We want the lidar directly above the front safety scanner, on the same axis. Design what holds it there; ten a year.

Datum is the flat top of the scanner's housing, at the scanner's axis, y toward the tail, in mm.
- Housing: two M5 screws pass down through it at (±16, 62). Its flat top ends about 75 behind the axis, with rounded corners.
- Scanner head: 72 across and 30 high. It looks out between 6 and 24 up. It may lose its view to the rear, where the robot's own arm stands, but nowhere else.
- Lidar base: 100 × 100 plate, underside 50 up, M4 threads at (±40, −40) and (±40, 18).

Somebody will grab the lidar: take a level pull of 200 N at 134 up, from any side, without lasting bend. It stands in disinfectant fog, within reach of hands.

The scanner may only be covered from behind, so everything has to rise there and reach forward over its head. That is a Z of sheet with two bends: 4 mm S355, laser-cut, folded, tumbled to take the edges off, and zinc-plated against the fog.

The foot is 56 mm wide and takes the two M5 screws. The upright stands 2 mm behind the scanner's head. The shelf passes 16 mm above it and widens to 96 mm, to reach the base's four M4 screws, which enter from below.

The foot's screw line is the weakest section. A 200 N pull makes 200 × 132 = 26.4 N m there. Less the two holes, 45 mm of width remain, with a section modulus of 45 × 4² / 6 = 120 mm³, so the stress is 220 MPa. S355 holds that. In 3 mm sheet it would be 390 MPa, and the bracket would stay bent.

The part in FreeCAD (millimetres):

```python
"""Lidar bracket. z = 0 is the flat top of the scanner's housing; the origin lies 48 behind the scanner's axis, where the foot begins to bend, and y runs toward the nose."""

import math
import FreeCAD as App
import Part
from FreeCAD import Vector

CLEAR = {3: 3.4, 4: 4.5, 5: 5.5, 6: 6.6, 8: 9, 10: 11, 12: 13.5}
POD_TOP = 478
SCANNER_OFF = 12
POD_SCREWS = ((-16, 50), (16, 50), (-26, -48), (26, -48))
LIDAR_Z, LIDAR_PLATE, LIDAR_PLATE_T, LIDAR_HOLES, BRACKET_T, BRACKET_W = 538, 96, 10, 80, 4, 56


def flat(points):
    """A face through (u, v) points; a third number rounds that corner."""
    spots = [Vector(p[0], p[1], 0) for p in points]
    corners = []  # (start, middle, end) of each corner's arc
    for i, p in enumerate(points):
        spot = spots[i]
        if len(p) < 3:
            corners.append((spot, None, spot))
            continue
        radius = p[2]
        back = (spots[i - 1] - spot).normalize()
        ahead = (spots[(i + 1) % len(spots)] - spot).normalize()
        half = back.getAngle(ahead) / 2
        reach = radius / math.tan(half)
        middle = spot + (back + ahead).normalize() * (radius / math.sin(half) - radius)
        corners.append((spot + back * reach, middle, spot + ahead * reach))
    edges = []
    for i, (start, middle, end) in enumerate(corners):
        if middle is not None:
            edges.append(Part.Arc(start, middle, end).toShape())
        edges.append(Part.LineSegment(end, corners[(i + 1) % len(corners)][0]).toShape())
    return Part.Face(Part.Wire(edges))


def sized(spots, d):
    return [(u, v, d) for u, v in spots]


BRACKET_FOOT_Y = 36  # from the middle of the scanner's housing (the pod), which lies SCANNER_OFF behind the scanner's axis, to where the bracket's foot begins to bend
BRACKET_BEND = 2.5 * BRACKET_T
BRACKET_TOP = LIDAR_Z - LIDAR_PLATE_T - POD_TOP
LIDAR_V = BRACKET_FOOT_Y + SCANNER_OFF - 2 * BRACKET_BEND + BRACKET_T  # the lidar's axis on the bracket's shelf
SHELF_SCREWS = [(u, v) for u in (-LIDAR_HOLES / 2, LIDAR_HOLES / 2) for v in (-LIDAR_HOLES / 2, 18)]
SHELF_Y = 2 * BRACKET_BEND - BRACKET_T  # where the shelf's flat part begins
FRONT = SHELF_Y + LIDAR_V + LIDAR_PLATE / 2
BACK = -24

# the bent sheet, seen from the side as (y, z), longer and wider than the bracket
inner = BRACKET_BEND - BRACKET_T
sheet = flat([(BACK - 10, 0), (BRACKET_BEND, 0, BRACKET_BEND),
              (BRACKET_BEND, BRACKET_TOP - BRACKET_T, inner), (FRONT + 10, BRACKET_TOP - BRACKET_T),
              (FRONT + 10, BRACKET_TOP), (inner, BRACKET_TOP, BRACKET_BEND),
              (inner, BRACKET_T, inner), (BACK - 10, BRACKET_T)])
sheet.Placement = App.Placement(Vector(-LIDAR_PLATE, 0, 0), App.Rotation(Vector(1, 1, 1), 120))
sheet = sheet.extrude(Vector(2 * LIDAR_PLATE, 0, 0))

# the bracket's outline from above
outline = flat([(-BRACKET_W / 2, BACK, 5), (BRACKET_W / 2, BACK, 5),
                (BRACKET_W / 2, SHELF_Y + 6), (LIDAR_PLATE / 2, SHELF_Y + 10, 4),
                (LIDAR_PLATE / 2, FRONT, 8), (-LIDAR_PLATE / 2, FRONT, 8),
                (-LIDAR_PLATE / 2, SHELF_Y + 10, 4), (-BRACKET_W / 2, SHELF_Y + 6)])
outline.translate(Vector(0, 0, -10))
bracket = sheet.common(outline.extrude(Vector(0, 0, BRACKET_TOP + 20)))

cuts = sized([(u, BRACKET_FOOT_Y - v) for u, v in POD_SCREWS[:2]], CLEAR[5])
cuts += sized([(u, SHELF_Y + LIDAR_V - v) for u, v in SHELF_SCREWS], CLEAR[4])
holes = [Part.makeCylinder(d / 2, BRACKET_TOP + 20, Vector(u, v, -10)) for u, v, d in cuts]

result = bracket.cut(holes).removeSplitter()
Part.show(result)
```
